Two of these form the exit slot of a 1,310 mm wide slot die, one above and one below, so 60 a year. Take the rear bottom corner as datum, with the slot face at height 0. The body offers a ground vertical face behind, 17 high, and a seat that falls forward from its top at 25° over 15 mm. Thirty-four M5 screws come through that seat 8.5 from the rear face, at 37.5 pitch about the middle, and their tips stop 6.5 above the slot face. A cavity in the body meets the joint 1.5 deep, and a 2 mm round cord has to seal the joint. Solvent-based liquid arrives at up to 10 bar. The parallel land must be at least 50 times the widest working gap of 0.3 mm, and the tip may reach 30 mm forward. Operators wipe the tip and sometimes nick it.

A wear edge that gets wiped and reground should be hard, so the insert is 17-4PH, milled with stock, age hardened, then ground and lapped. Hardening shrinks a bar this long by roughly half a millimetre, which the screw clearance has to absorb.

The insert is 26 mm deep. A 17 mm radius arc carries the cavity from 1.5 mm at the joint to nothing in 7 mm, which leaves 19 mm of land, 63 times the widest gap. The tip ends in a 0.5 mm face: narrow, so the wet edge stays put, but not a knife edge.

The top matches the 25° seat, so tightening wedges the insert back on its cord. The cord lies in a dovetail 1.6 mm deep, which squeezes it 20% and holds it during fitting. Each thread starts below a 6 mm clearance bore, on full metal instead of the slope. At 10 bar the liquid presses the insert onto its seat with about 620 N per screw pitch. The body takes that load, not the screws, which only pull the insert home and squeeze the cord.

The part in build123d (millimetres):

```python
"""Lip insert."""

from math import radians, sin, tan
from build123d import *

HALF = 655
PITCH, ADJUSTERS = 37.5, 34
UP = (0, 0, 1)
DOWN = (0, 0, -1)
FORE = (1, 0, 0)
THREAD_PITCH = {4: 0.7, 5: 0.8, 6: 1, 8: 1.25, 10: 1.5, 12: 1.75, 16: 2}
CORE = {4: 3.3, 5: 4.2, 6: 5, 8: 6.8, 10: 8.5, 12: 10.2, 16: 14}
CLEAR = {4: 4.5, 5: 6, 6: 6.6, 8: 9, 10: 11, 12: 13.5}  # wide for M5: the lip inserts shrink in hardening
INSERT_L = 26
INSERT_H = 17
SEAT = 15
SEAT_ANGLE = 25
SEAT_H = INSERT_H - SEAT * tan(radians(SEAT_ANGLE))
LIP_FACE = 0.5
CAVITY_DEPTH = 1.5
CAVITY_FRONT_R = 17
INSERT_SCREW_X = 8.5
INSERT_THREAD_Z = 11.5
CORD_Z = 4.5
CORD_DEPTH = 1.6
CORD_MOUTH = 1.9
CORD_FLOOR = 2.9


def row(count, pitch):
    return [(k - (count - 1) / 2) * pitch for k in range(count)]


ADJUSTER_YS = row(ADJUSTERS, PITCH)
INSERT_SECTION = [(0, 0, 0), (INSERT_L, 0, 0), (INSERT_L, LIP_FACE, 0), (SEAT, SEAT_H, 0), (0, INSERT_H, 0)]
CORD_GROOVE = [(0, CORD_Z - CORD_MOUTH / 2, 0), (CORD_DEPTH, CORD_Z - CORD_FLOOR / 2, 0),
               (CORD_DEPTH, CORD_Z + CORD_FLOOR / 2, 0), (0, CORD_Z + CORD_MOUTH / 2, 0)]
INSERT_SCREWS = [(INSERT_SCREW_X, y, INSERT_H) for y in ADJUSTER_YS]
INSERT_TAPS, INSERT_SPOTS = (INSERT_SCREWS, DOWN, 5, 11.8), (INSERT_SCREWS, DOWN, CLEAR[5], INSERT_H - INSERT_THREAD_Z)
BELOW = (Align.CENTER, Align.CENTER, Align.MAX)


def corner(before, at, after):
    """Start, middle and end of the arc that rounds a corner."""
    point, radius = Vector(at[:2]), at[2]
    a, b = (Vector(before[:2]) - point).normalized(), (Vector(after[:2]) - point).normalized()
    half = radians(a.get_angle(b)) / 2
    return point + a * radius / tan(half), point + (a + b).normalized() * (radius / sin(half) - radius), point + b * radius / tan(half)


def outline(corners):
    arcs = [corner(corners[k - 2], corners[k - 1], corners[k]) for k in range(len(corners))]
    with BuildSketch() as sketch:
        with BuildLine():
            for arc, following in zip(arcs, arcs[1:] + arcs[:1]):
                if arc[0] != arc[2]:
                    ThreePointArc(*arc)
                if arc[2] != following[0]:
                    Line(arc[2], following[0])
        make_face()
    return sketch.sketch


def facing(places, direction, sink=0):
    """Locations whose -z points in the direction, as a screw's shank does."""
    return [Plane(place, UP if direction[0] else FORE, -Vector(direction)).location * Pos(0, 0, -sink) for place in places]


def drill(places, direction, diameter, depth):
    with Locations(facing(places, direction)):
        Cylinder(diameter / 2, depth, align=BELOW, mode=Mode.SUBTRACT)


def core_hole(size, depth, fine=None):
    return size - fine if fine else CORE[size], depth + 3 * (fine or THREAD_PITCH[size])


def tap(places, direction, size, depth, fine=None):
    drill(places, direction, *core_hole(size, depth, fine))
    drill(places, direction, size, depth)


with BuildPart() as insert:
    with BuildSketch(Plane.XZ):
        add(outline(INSERT_SECTION))
        add(outline(CORD_GROOVE), mode=Mode.SUBTRACT)
        with Locations((0, CAVITY_DEPTH - CAVITY_FRONT_R)):
            Circle(CAVITY_FRONT_R, mode=Mode.SUBTRACT)
    extrude(amount=HALF, both=True)
    drill(*INSERT_SPOTS)
    tap(*INSERT_TAPS)

result = insert.part
```
